The left side beam of a laser engraver guides one end of its gantry and shields the guides from smoke; u counts inward from its outer face, y from the machine's front, z from the bench. It holds 6 mm rods at u 15, z 37 and 83, y 120 to 610, lets a 4 mm arm pass inward at z 76 to 80, and carries a belt at u 7 (up to 88 N) from a NEMA 17 motor at y 35, z 57.5, whose face is at u 21.5, to an idler at y 616 with 6 mm of adjustment. Its M3 joints are at y/z 52/86, 7/61, 21/32.5 to the 56 mm deep front beam, and at u/z 6/34, 22.5/86 and, from above, u/y 15/622 to the rear beam; M5 feet meet z 27 at u 15, y 56 and 578, M4 hood screws at z 85, y 104, 324 and 544. M5 set screws from above, at u 23, y 135.5 and 592.5, stop the arm. From below, a screwdriver must reach the belt's clamp at u 14.5, y 92, with the gantry at its front stop, and a spanner the gantry's eccentric at u 21.5, y 313.5; 3,000 yearly.

Rods, arm and belt all run lengthwise, so one extruded section in 6063 can serve them: a box 28 x 65 mm with 2.5 mm walls, 2 mm on the inner side. Round-bottomed seats, 6.2 mm wide, take the rods with room for adhesive. The floor is built up to z 37.7 round the lower seat, which leaves 6.9 mm of M5 thread below it for each foot. The outer wall is 4.5 mm thick where the M4 hood screws enter.

Milling does the rest. An 8 mm slot gives the arm 2 mm above and below. The motor's body is 42.3 mm square and crosses the inner wall, so a window is cut there from z 35 to 82. At the front only the outer wall remains, covering the front beam's end. Over the last 17.5 mm at the rear the top is cut down by 2.5 mm. Screw ports in the section take the two M3 screws from behind, the lowered top takes the third, and a slot in the outer wall lets the idler move.

The part in CadQuery (millimetres):

```python
"""Left beam."""

import cadquery as cq

DEPTH = 632
FRAME_LO, FRAME_HI = 27, 92
WALL = 2.5
FLOOR, CEILING = FRAME_LO + WALL, FRAME_HI - WALL
SIDES = (-1, 1)
FRONT_W, FRONT_SOLE = 56, 46
STEP_Y, STEP_Z = 6, 42                      # the light strip shines from this step
FRONT_PORTS = [(52, 86), (7, 61), (21, 32.5)]
REAR_W = 20
SIDE_W, INNER_WALL = 28, 2
SLOT_LO, SLOT_HI = 74, 82                   # the gantry reaches through this slot
WINDOW_Y, WINDOW_LO, WINDOW_R = 100, 35, 4.5
SIDE_PORTS = [(6, 34), (22.5, 86)]
TOP_SCREW_Y = DEPTH - REAR_W / 2
FOOT_Y = (56, 578)
HOSE_LIP_U, HOSE_LIP_Z, HOSE_LIP_R = (8.8, 10.1), 42, 6     # in the right beam, which shares this section, the lip keeps an air hose off the wheels
ROD_D, ROD_SEAT, ROD_SUNK = 6, 6.2, 0.7     # bedded in epoxy in open seats; a gauge bar holds each pair in place and parallel while it sets
NEMA_HOLES = 31
IDLER_SLOT = 6
KEEPER_OFF = 7.5
KEEPER_PITCH = 7
Y_ROD_U = 15
Y_ROD_Z = (37, 83)
Y_SHAFT_Y, Y_SHAFT_Z, Y_BELT_U, Y_IDLER_Y = 35, 57.5, 7, 616
GANTRY_Y, Y_ENDS = 286, (138, 535)          # the front face of the X beam
Y_STOP_U, Y_STOP_D = 23, 5                  # set screws, flush with the top
SPANNER_U, SPANNER_SLOT = 21.5, (50, 4)     # in the side beams' floor, under the eccentrics
DRIVER_SLOT_W = 6                           # in that floor too, under the belt keepers when the gantry is at its front stop
BEAM_W = 55
Y_KEEPER_V = -46
TAB_Y = (104, 324, 544)
TAB_SCREWS = (85, 106)
PITCH = {3: 0.5}
CLEAR = {3: 3.4}

SIDE_L = DEPTH - WALL
INNER_U = SIDE_W - INNER_WALL
LEDGE_Z = Y_ROD_Z[0] + ROD_SUNK


def block(x0, x1, y0, y1, z0, z1):
    """A box between these limits."""
    return (
        cq.Workplane("XY")
        .box(abs(x1 - x0), abs(y1 - y0), abs(z1 - z0))
        .translate(((x0 + x1) / 2, (y0 + y1) / 2, (z0 + z1) / 2))
    )


def bar(x0, x1, z0, z1):
    """A box over the whole length of the beam."""
    return block(x0, x1, 0, SIDE_L, z0, z1)


def screw_port(x, z, size, opening):
    """An extruded screw channel at the tap's core size, slit upward (1) or downward (-1)."""
    core = size - PITCH[size]
    channel = cq.Workplane("XZ").center(x, z).circle(core / 2).extrude(-SIDE_L)
    return channel.union(bar(x - core / 4, x + core / 4, z, z + opening * 4.5))


def rod_seat(x, z, opening):
    """A round-bottomed groove for a guide rod, open upward (1) or downward (-1)."""
    r = ROD_SEAT / 2
    return (
        cq.Workplane("XZ")
        .moveTo(x - r, z + opening * ROD_D)
        .lineTo(x - r, z)
        .threePointArc((x, z - opening * r), (x + r, z))
        .lineTo(x + r, z + opening * ROD_D)
        .close()
        .extrude(-SIDE_L)
    )


def side_beam_section():
    """A closed box as extruded."""
    beam = (
        bar(0, SIDE_W, FRAME_LO, FRAME_HI)
        .edges("|Y").fillet(0.6)
        .cut(bar(WALL, INNER_U, FLOOR, CEILING))
        .union(bar(WALL, Y_ROD_U + 5, FLOOR, LEDGE_Z))
        .union(bar(Y_ROD_U - 5, INNER_U, Y_ROD_Z[1] - ROD_SUNK, CEILING))
        .union(bar(WALL, WALL + 2, TAB_SCREWS[0] - 4, CEILING))
        .union(bar(*HOSE_LIP_U, Y_ROD_Z[0], HOSE_LIP_Z))
    )
    for z, opening in zip(Y_ROD_Z, (1, -1)):
        beam = beam.cut(rod_seat(Y_ROD_U, z, opening))
    for (u, z), opening in zip(SIDE_PORTS, (1, -1)):
        beam = beam.cut(screw_port(u, z, 3, opening))
    return beam


Y_MOTOR_SCREWS = [(Y_SHAFT_Y + ky * NEMA_HOLES / 2, Y_SHAFT_Z + kz * NEMA_HOLES / 2) for ky in SIDES for kz in SIDES]
Y_STOPS = (Y_ENDS[0] - Y_STOP_D / 2, Y_ENDS[1] + BEAM_W + Y_STOP_D / 2)


def holes(plane, offset, d, depth, points):
    """Round holes to cut, from a plane along its normal."""
    return cq.Workplane(plane).workplane(offset=offset).pushPoints(points).circle(d / 2).extrude(depth)


def drill(beam):
    """Cuts the screw holes in the beam."""
    return (
        beam
        .copyWorkplane(cq.Workplane("ZY"))
        .pushPoints([(z, y) for y, z in FRONT_PORTS])
        .cskHole(CLEAR[3], 2 * 1.12 * 3, 90, depth=WALL)
        .cut(holes("YZ", 0, 4, WALL + 2, [(y, TAB_SCREWS[0]) for y in TAB_Y]))
        .cut(holes("XY", FRAME_HI, Y_STOP_D, SLOT_HI - FRAME_HI, [(Y_STOP_U, y) for y in Y_STOPS]))
        .cut(holes("XY", FRAME_LO, 5, Y_ROD_Z[0] - FRAME_LO, [(Y_ROD_U, y) for y in FOOT_Y]))
        .cut(holes("XY", CEILING, 3, Y_ROD_Z[1] - CEILING, [(Y_ROD_U, TOP_SCREW_Y)]))
        .cut(holes("XZ", -SIDE_L, 3, 11, SIDE_PORTS))
        .cut(holes("YZ", 0, CLEAR[3], WALL, Y_MOTOR_SCREWS))
    )


def floor_slots():
    """One for a driver to the belt keeper's screws, one for a spanner to the eccentric."""
    length, width = SPANNER_SLOT
    return (
        cq.Workplane("XY", origin=(0, 0, FRAME_LO))
        .pushPoints([(Y_BELT_U + KEEPER_OFF, Y_ENDS[0] + Y_KEEPER_V)])
        .slot2D(KEEPER_PITCH + DRIVER_SLOT_W, DRIVER_SLOT_W, 90)
        .extrude(LEDGE_Z - FRAME_LO)
        .pushPoints([(SPANNER_U, GANTRY_Y + BEAM_W / 2)])
        .slot2D(length + width, width, 90)
        .extrude(LEDGE_Z - FRAME_LO)
    )


def make_left_beam():
    beam = side_beam_section()
    # at the front only the outer wall is left: it covers the front beam's end
    beam = beam.cut(block(WALL, SIDE_W, 0, FRONT_SOLE, FRAME_LO, FRAME_HI))
    beam = beam.cut(block(WALL, SIDE_W, 0, FRONT_W, SLOT_LO, FRAME_HI))
    # at the rear the top lies under the rear beam's flange
    beam = beam.cut(block(0, SIDE_W, DEPTH - REAR_W, SIDE_L, CEILING, FRAME_HI))

    window = block(INNER_U, SIDE_W, 0, WINDOW_Y, WINDOW_LO, SLOT_HI).edges("|X and >Y and <Z").fillet(WINDOW_R)
    beam = beam.cut(bar(INNER_U, SIDE_W, SLOT_LO, SLOT_HI)).cut(window)
    # behind the window the hose's lip is cut away
    lip = block(*HOSE_LIP_U, 0, WINDOW_Y, LEDGE_Z, SLOT_LO).edges("|X and >Y and <Z").fillet(HOSE_LIP_R)
    beam = beam.cut(lip).cut(floor_slots())

    step = block(0, WALL, 0, STEP_Y, FRAME_LO, STEP_Z).edges("|X and >Y and >Z").fillet(1.5)
    idler = (
        cq.Workplane("YZ")
        .center(Y_IDLER_Y, Y_SHAFT_Z)
        .slot2D(IDLER_SLOT + CLEAR[3], CLEAR[3])
        .extrude(WALL)
    )
    return drill(beam.cut(step).cut(idler))


result = make_left_beam()
```
